Turning this screw slides a hinge arm along its carrier, with the door hung.

Datum: the screw's axis and the top of the arm's floor.
- Arm: floor 1 mm thick with an 8.1 mm hole. The screw goes in from below and must not come out upward.
- Rack, fixed to the carrier: a 1 mm plate, 0.37 mm beside the axis. It starts at x 0.88 with a tooth 1 mm wide. Its gaps are 1.15 mm wide at 2.3 mm pitch, the first at x 2.45 when neutral. Tooth tops at z -2, roots at z -3.75.
- Carrier: its cheeks stand 9.7 mm apart, centred on the screw, with their tops at z -2.1.
- Travel: 3 mm forward, 2 mm back.
- The arm tilts 2.5° each way about an axis at x -3.7, z -4.5.
- Load: 130 N along the rack. The setting must hold with no locking step.
- Driver: ISO 8764 size 2, from above.
- 500,000 a year, greased, indoors.

A spiral rib on the underside turns rotation into sliding in very little height. Its lead equals the rack's 2.3 mm pitch, so one turn moves the arm one tooth. The rib runs through 380°: as one end leaves the rack, the other has already entered the next gap. Only in the last 0.15 mm or so of back travel is there no next gap, as the outer end leaves the first one at 2.3 × 290 / 360 = 1.85 mm: the inner end then bears on the first tooth from inside. That holds against a pull, but a push can slip the arm back to the end of its travel, so there the setting does not hold as it must. The rib's outer end must run on by 30°, with its outer flank trimmed to the 9.56 mm circle that it sweeps now; it is then still about 0.75 mm wide at the end.

The rib is 0.95 mm wide and reaches z -3.15, which is 1.15 mm into the teeth. A 9.6 mm disc just covers the spiral and bears under the arm's floor. The rib's outer end sweeps a 9.56 mm circle between the carrier's cheeks, with only 0.07 mm to spare on each side. The disc's underside at z -1.6 clears the teeth by only about 0.03 mm at full tilt.

The 8.0 mm head takes the load against the edge of its hole, which helps to lock it. The load drives with a lever of 2.3 / 2π = 0.37 mm, while friction acts at about 2.45 mm and 4 mm. A friction of 0.06 therefore holds it.

Metal injection moulding in 42CrMo4 forms recess and spiral in one shot, with the parting at the disc. The recess is 2.1 mm deep and leaves 0.7 mm above the rib. The screw is then nickel plated.

The model, in FreeCAD:

```python
"""Depth screw. Its disc is shut in between the arm's floor and the rack."""

import math
import FreeCAD as App
import Part
from FreeCAD import Vector


def polar(length, angle):
    return length * math.cos(math.radians(angle)), length * math.sin(math.radians(angle))


def cross(span, width, core, z):
    """The corners of a cross recess that stands at 45 degrees."""
    arm = [(core, -width / 2), (span / 2, -width / 2), (span / 2, width / 2), (core, width / 2)]
    return [
        Vector(*polar(math.hypot(x, y), math.degrees(math.atan2(y, x)) + a), z)
        for a in (45, 135, 225, 315)
        for x, y in arm
    ]


def round_end(start, end):
    """A half circle that bulges to the right of the way from start to end, seen from below."""
    half = (end - start) * 0.5
    return Part.Arc(start, start + half + Vector(-half.y, half.x, 0), end).toShape()


SHEET = 1.0
DEPTH_HEAD_D = 8
DEPTH_RIM = 0.9
DEPTH_TOP = 1.2
DEPTH_CROSS, DEPTH_CROSS_DEPTH = 5.7, 2.1  # recess for an ISO 8764 size 2 driver
DISC_D, DISC_Z, RIB_Z, RIB_W = 9.6, -1.6, -3.15, 0.95
LEAD, RIB_R, RIB_FROM, RIB_TO = 2.3, 2.45, -90, 290  # the spiral's radius at the rack, and its ends in degrees from there

disc = Part.makeCylinder(DISC_D / 2, -SHEET - DISC_Z, Vector(0, 0, DISC_Z))
head = Part.makeCylinder(DEPTH_HEAD_D / 2, DEPTH_RIM + SHEET, Vector(0, 0, -SHEET))
top = Part.makeCone(DEPTH_HEAD_D / 2, DEPTH_CROSS / 2 + 0.25, DEPTH_TOP - DEPTH_RIM, Vector(0, 0, DEPTH_RIM))
screw = disc.fuse(head).fuse(top)
rim = [e for e in screw.Edges if all(abs(v.Z - DEPTH_RIM) < 1e-6 for v in e.Vertexes)]
screw = screw.makeFillet(0.3, rim)

turns = range(RIB_FROM, RIB_TO + 1, 10)
inner, outer = (
    [Vector(*polar(RIB_R + LEAD * a / 360 + side * RIB_W / 2, a), DISC_Z) for a in turns] for side in (-1, 1)
)
inner_curve = Part.BSplineCurve()
inner_curve.interpolate(inner)
outer_curve = Part.BSplineCurve()
outer_curve.interpolate(outer[::-1])
outline = Part.Wire([
    inner_curve.toShape(),
    round_end(inner[-1], outer[-1]),
    outer_curve.toShape(),
    round_end(outer[0], inner[0]),
])
rib = Part.Face(outline).extrude(Vector(0, 0, RIB_Z - DISC_Z))

recess = Part.makeLoft(
    [
        Part.makePolygon(corners + corners[:1])
        for corners in (
            cross(DEPTH_CROSS, 1.2, 1.4, DEPTH_TOP),
            cross(2.6, 0.9, 0.8, DEPTH_TOP - DEPTH_CROSS_DEPTH),
        )
    ],
    True,
    True,
)

result = screw.fuse(rib).cut(recess)
Part.show(result)
```
